- One of the lifting propellers of a caged indoor toy drone; this one turns clockwise seen from above.
- Datum: the motor's front face, z = 0, on the shaft's axis.
- Shaft: 0.8 mm, plain, ends at z = 5. It is the only thing to hold on to.
- A fixed cap round the shaft reaches z = 0.7.
- Nearest cage bar: 19.6 mm from the axis. Next rotor's axis: 46.7 mm away.
- Hover: 0.073 N of thrust at 26,500 rpm. Top speed 32,500 rpm. Blocked, the motor gives 1.5 mN m.
- It may strike the cage or a finger and should bend, not splinter.
- Owners replace it by hand.
- 400,000 a year.

Hover power falls as the disc grows, so the propeller takes the room there is: 35 mm across, which leaves 2.1 mm to the nearest bar. At 0.073 N the air passes the disc at about 5.6 m/s. A pitch of 25 mm advances 11 m/s at 26,500 rpm, so the blades meet the air at a working angle. Near the hub the slope is held to 30°.

Polypropylene bends in a strike. It also suits the fit: the 0.75 mm bore stretches 6.7 % over the shaft, which could split a brittle plastic. The bore grips about 3.5 mm of shaft, behind a small lead-in. The hub starts at z = 1.2, 0.5 mm above the cap.

The two cambered blades are widest, 6.1 mm, at half radius and thin from 0.95 mm near the hub to 0.7 mm near the tip, with a 0.2 mm tail. At top speed a blade of about 0.06 g pulls with some 6 N, about 2.4 MPa at its root. Injection moulding gives this shape in one shot.

The model, in CadQuery:

```python
"""Propeller A. The part's z = 0 is the hub's underside, 1.2 above the motor's front face; the constants named Z count from the floor under the drone."""

from math import hypot, pi, radians, tan
import cadquery as cq

MOTOR_TOP_Z = 22.5
SHAFT_OUT = 5
PROP_R = 17.5
PROP_PITCH = 25
HUB_D = 3.3
HUB_Z = (23.7, 28.9)
PROP_BORE = 0.75  # 0.05 tight on the shaft
BLADE_Z = 26.4
BLADE_EDGE = 0.2
BLADE_CAMBER = 0.05  # of the width
BLADE_STEEPEST = 30
BLADE = [(0.9, 2, 1), (3, 3.8, 0.95), (6, 5.7, 0.9), (9, 6.1, 0.85), (13, 5.5, 0.8), (15.6, 4.5, 0.75), (16.8, 3.6, 0.7), (PROP_R, 2.2, 0.4)]  # radius, width in plan, thickness
AEROFOIL = [(0, 0), (0.04, 0.5), (0.12, 0.85), (0.3, 1), (0.6, 0.97), (0.8, 0.75), (0.92, 0.38), (1, 0)]  # share of the width from the nose, share of the swell


def blade_slope(r, hand):
    return hand * min(PROP_PITCH / (2 * pi * r), tan(radians(BLADE_STEEPEST)))


def blade_line(r, width, thick, hand, way):
    """Points from a blade's nose to its tail, on its back (way 1) or its face (-1)."""
    slope, middle = blade_slope(r, hand), BLADE_Z - HUB_Z[0]
    rows = [(hand * width * (0.5 - u), 4 * u * (1 - u) * BLADE_CAMBER * width + way * (BLADE_EDGE + swell * (thick - BLADE_EDGE)) / 2) for u, swell in AEROFOIL]
    return [(y, middle + slope * y + up * hypot(1, slope)) for y, up in rows]


def propeller(hand):
    """Two cambered blades of even pitch, flatter at the root, with a round nose and a fine tail; the hub's underside lies on z = 0."""
    middle, height = BLADE_Z - HUB_Z[0], HUB_Z[1] - HUB_Z[0]
    sections = []
    for row in BLADE:
        back, face = (blade_line(*row, hand, way) for way in (1, -1))
        section = (
            cq.Workplane("YZ", origin=(row[0], 0, 0))
            .spline(face)
            .lineTo(*back[-1])
            .spline(back[::-1])
            .lineTo(*face[0])
            .wire()
        )
        sections.append(section.val())
    blade = cq.Workplane(obj=cq.Solid.makeLoft(sections))

    profile = (
        cq.Sketch()
        .polygon([(0, 0), (HUB_D / 2 - 0.1, 0), (HUB_D / 2, middle), (HUB_D / 2 - 0.05, height), (0, height), (0, 0)])
        .vertices(">XY")
        .fillet(0.9)
    )
    hub = cq.Workplane("XZ").placeSketch(profile).revolve(360, (0, 0), (0, 1))

    depth = MOTOR_TOP_Z + SHAFT_OUT - HUB_Z[0]
    bore = (
        cq.Workplane("XZ")
        .polyline([(0, 0), (PROP_BORE / 2 + 0.25, 0), (PROP_BORE / 2, 0.3), (PROP_BORE / 2, depth), (0, depth)])
        .close()
        .revolve(360, (0, 0), (0, 1))
    )
    return hub.union(blade).union(blade.rotate((0, 0, 0), (0, 0, 1), 180)).cut(bore)


result = propeller(-1)
```
